Behind the chest of a toy robot two infrared emitters and a receiver watch for a waving hand, and one piece, 100,000 a year, must frame their three openings and keep the emitters' light from reaching the receiver inside the body. Forward from the circuit board's face, two support ribs of the chest end at 3.5 mm, at 5.5 mm to either side of the middle, and the chest's outer skin lies at 7.7 mm, with three round holes of 8.65 mm at 11 mm pitch. The emitters stand on the axes of the outer holes, 5 mm across with a 5.7 mm collar and 8.6 mm long; the receiver, 4 × 5 × 2.6 mm with a 3 mm lens that reaches 4 mm, has its lens on the middle axis and the middle of its body 1 mm below that.

Stray light inside the chest would look like a hand, so each emitter gets a tube of its own, from the board right out through the skin. Dark ABS blocks the light if its pigment is carbon black, which must be ordered by name, as many dark dyes let infrared through. A single moulding keeps the three tubes at the holes' pitch.

The tubes are 8.4 mm across at most, to pass the 8.65 mm holes, and end 2.6 mm proud of the chest as a visible rim. Their bores are about 6 mm at the board, over the emitters' collars, and narrow to 5.7 mm near the front.

The middle tube can't reach the board, because the receiver's body is in the way. It ends in a hood with a pocket 0.3 mm larger all round than the body and 0.4 mm clear of its top.

A bar 1.35 mm thick joins the tubes. It rests against the chest's ribs while the outer tubes stand on the board, so the board holds the piece and no fastener is needed.

The model, in build123d:

```python
"""Port bezel, where it sits in the robot: forward is -Y, up is Z, the board's face is at y = -21 and the openings' axes are at z = 65."""

import math
from build123d import *

DRAFT = 0.7
SLOPE = math.tan(math.radians(DRAFT))
X, Y, Z = Vector(1, 0, 0), Vector(0, 1, 0), Vector(0, 0, 1)


def level(axis, w):
    """The sketch plane across an axis, at w along it."""
    return Plane(axis * w, x_dir=Y if axis == X else X, z_dir=-Y if axis == Y else axis)


def spot(axis, place, w):
    return level(axis, w).from_local_coords(place[:2])


def outline(points, grow=0):
    """A closed wire through corners (u, v) or (u, v, radius), moved outward by grow."""
    corners = [Vector(p[:2]) for p in points]
    way = math.copysign(1, sum(a.cross(b).Z for a, b in zip(corners, corners[1:] + corners[:1])))
    turns = []
    for k, (p, corner) in enumerate(zip(points, corners)):
        come, go = (corner - corners[k - 1]).normalized(), (corners[(k + 1) % len(points)] - corner).normalized()
        corner += (come + go).cross(Z) * (way * grow / (1 + come.dot(go)))
        radius = max(p[2] + grow * math.copysign(1, way * come.cross(go).Z), 0.1) if len(p) > 2 else 0
        half = math.acos(come.dot(go)) / 2
        reach = radius * math.tan(half)
        turns.append((corner - come * reach, corner + (go - come).normalized() * (radius / math.cos(half) - radius), corner + go * reach))
    edges = []
    for turn, following in zip(turns, turns[1:] + turns[:1]):
        if turn[0] != turn[2]:
            edges.append(Edge.make_three_point_arc(*turn))
        if (following[0] - turn[2]).length > 1e-4:
            edges.append(Edge.make_line(turn[2], following[0]))
    return Wire(edges)


def oblong(u0, u1, v0, v1, radius=0):
    return [(u, v, radius) if radius else (u, v) for u, v in ((u0, v0), (u1, v0), (u1, v1), (u0, v1))]


def prism(axis, points, tip, root, grow=0, slope=SLOPE):
    """An outline at tip, which widens by its draft toward root."""
    return Solid.make_loft([level(axis, tip) * outline(points, grow), level(axis, root) * outline(points, grow + slope * abs(root - tip))], ruled=True)


def lathe(axis, place, profile):
    """A revolved feature from (radius, w) corners; the first and the last are joined to the axis."""
    out = level(axis, 0).x_dir.rotate(Axis((0, 0, 0), axis), 37)
    corners = [(0, profile[0][1]), *profile, (0, profile[-1][1])]
    return Solid.revolve(Face(Wire.make_polygon([spot(axis, place, w) + out * r for r, w in corners])), 360, Axis(spot(axis, place, 0), axis))


PORTS, PORT_D, PORT_FRONT = [(x, 65) for x in (-11, 0, 11)], 8.4, -31.3
BEZEL_SEAT = -24.5
RECEIVER, RECEIVER_LENS = (4, 5, 2.6), (3, 1, 4)  # IRM-H638T: its body; its lens across, off the middle and high
RECEIVER_AT = (PORTS[1][0], PORTS[1][1] - RECEIVER_LENS[1])
MAIN_Y = -21

z = PORTS[0][1]
with BuildPart() as part:
    add(prism(Y, oblong(PORTS[0][0], PORTS[-1][0], z - 3, z + 3), BEZEL_SEAT + 0.05, BEZEL_SEAT + 1.4, slope=0))
    r = PORT_D / 2
    mouth = [(r - 0.6, PORT_FRONT), (r - 0.1, PORT_FRONT + 0.6), (r, BEZEL_SEAT + 1.4)]
    add([lathe(Y, place, mouth + [(r - 0.03, MAIN_Y)] * (place != PORTS[1])) for place in PORTS])
    # The emitters' tubes reach the board; the middle one ends in a hood over the receiver
    (x, z), (wide, long, high) = RECEIVER_AT, RECEIVER
    body = oblong(x - wide / 2, x + wide / 2, z - long / 2, z + long / 2, 0.2)
    add(prism(Y, body, MAIN_Y - high - 1.6, BEZEL_SEAT + 1.4, 1.5))
    add(prism(Y, body, MAIN_Y - high - 0.4, MAIN_Y, 0.3), mode=Mode.SUBTRACT)
    add([lathe(Y, place, [(3.2, PORT_FRONT - 0.1), (2.85, PORT_FRONT + 0.4), (3, MAIN_Y + 0.5)]) for place in PORTS], mode=Mode.SUBTRACT)

result = part.part
```
